Behind a scrubber's brush, a squeegee 500 mm wide gathers dirty water and sucks it up through a 34 mm port in its flat top plate. This part is stitch-welded under the plate, which is stainless 304, and sealed between the stitches. It closes the front of the suction channel and backs the front rubber blade, which is 3 mm thick and 45 mm high. The blade's rear face follows an arc of 2,000 mm radius, 21 mm ahead of the port's centre in the middle, with its ends bent forward. M4 screws clamp blade and a 2 mm band 13 mm below the plate, at 55, 150 and 236 mm either side of the middle. The fan pulls 12 kPa. Yearly need: 300.

The wall has to hold a rubber blade to a true arc under suction, in dirty water. A strip of stainless 304, cut by laser and rolled to the 2,000 mm radius, does that without a tool.

It is 4 mm thick. That gives the M4 screws four millimetres of thread, and puts the rear face 17 mm from the port's centre, just at the edge of the 34 mm hole. A thicker wall would cover part of the port.

The height is 25 mm, so 20 mm of blade hangs free below it to bend on the floor. The six threads lie 13 mm down, near mid-height, where the band presses evenly. The strip spans 496 mm and so stops 2 mm short of each end of the squeegee.

CAD program (build123d, mm):

```python
"""Front wall. Round the z axis, hanging from z = 0.
The z axis runs through the arc's centre, 2,021 mm ahead of the port's centre; z = 0 is the plate's underside, and +y points to the rear."""

import math
from build123d import *

LINK_RISE = 20
LIFT = 2 * LINK_RISE
BLADE_H = 45
SQUEEGEE_W = 500
SQUEEGEE_Z = LIFT + BLADE_H
REAR_ARC, FRONT_ARC = (405, 680), (363, 2000)  # y in the middle and radius of the faces that the blades lie on
BAND_XS = (-236, -150, -55, 55, 150, 236)


def aim(at, axis, x=None):
    """A place with its z along an axis."""
    return Plane(Vector(at), x_dir=x, z_dir=Vector(axis)).location


def arc_place(arc, x, out):
    """On a squeegee wall, at a blade screw; z points away from the suction channel."""
    (y, radius), way = arc, 1 if arc is REAR_ARC else -1
    return Pos(0, y - radius, SQUEEGEE_Z - 13) * Rot(0, 0, -math.degrees(math.asin(x / radius))) * aim((0, radius + way * out, 0), (0, way, 0))


CLEAR = {3: 3.4, 4: 4.5, 5: 5.5, 6: 6.6, 8: 9}
STRIPS = {
    "Front wall": (FRONT_ARC, 0, 4, 25, 4), "Front blade": (FRONT_ARC, -3, 3, BLADE_H, CLEAR[4]), "Front band": (FRONT_ARC, -5, 2, 24, CLEAR[4]),
    "Rear wall": (REAR_ARC, -4, 4, 25, 4), "Rear blade": (REAR_ARC, 0, 3, BLADE_H, CLEAR[4]), "Rear band": (REAR_ARC, 3, 2, 24, CLEAR[4])}
NOTCH_XS, NOTCH = (-185, -100, -25, 25, 100, 185), (6, 9)  # water passes the front blade here


def strip_angle(name):
    return math.degrees(math.asin((SQUEEGEE_W / 2 - 2) / STRIPS[name][0][1]))


def strip_place(name):
    arc = STRIPS[name][0]
    return Pos(0, arc[0] - arc[1], SQUEEGEE_Z)


name = "Front wall"

arc, inside, t, height, hole = STRIPS[name]
with BuildPart() as strip:
    with BuildSketch(Plane.XZ.rotated((0, 0, 90 - strip_angle(name)))):
        with Locations((arc[1] + inside + t / 2, -height / 2)):
            Rectangle(t, height)
    revolve(axis=Axis.Z, revolution_arc=2 * strip_angle(name))
    with Locations(*[strip_place(name).inverse() * arc_place(arc, x, 0) for x in BAND_XS]):
        Cylinder(hole / 2, 16, mode=Mode.SUBTRACT)
    for x in NOTCH_XS if name == "Front blade" else ():
        with Locations(Rot(0, 0, -math.degrees(x / arc[1])) * Pos(0, arc[1], -height)):
            Box(NOTCH[0], 16, 2 * NOTCH[1], mode=Mode.SUBTRACT)

result = strip.part
```
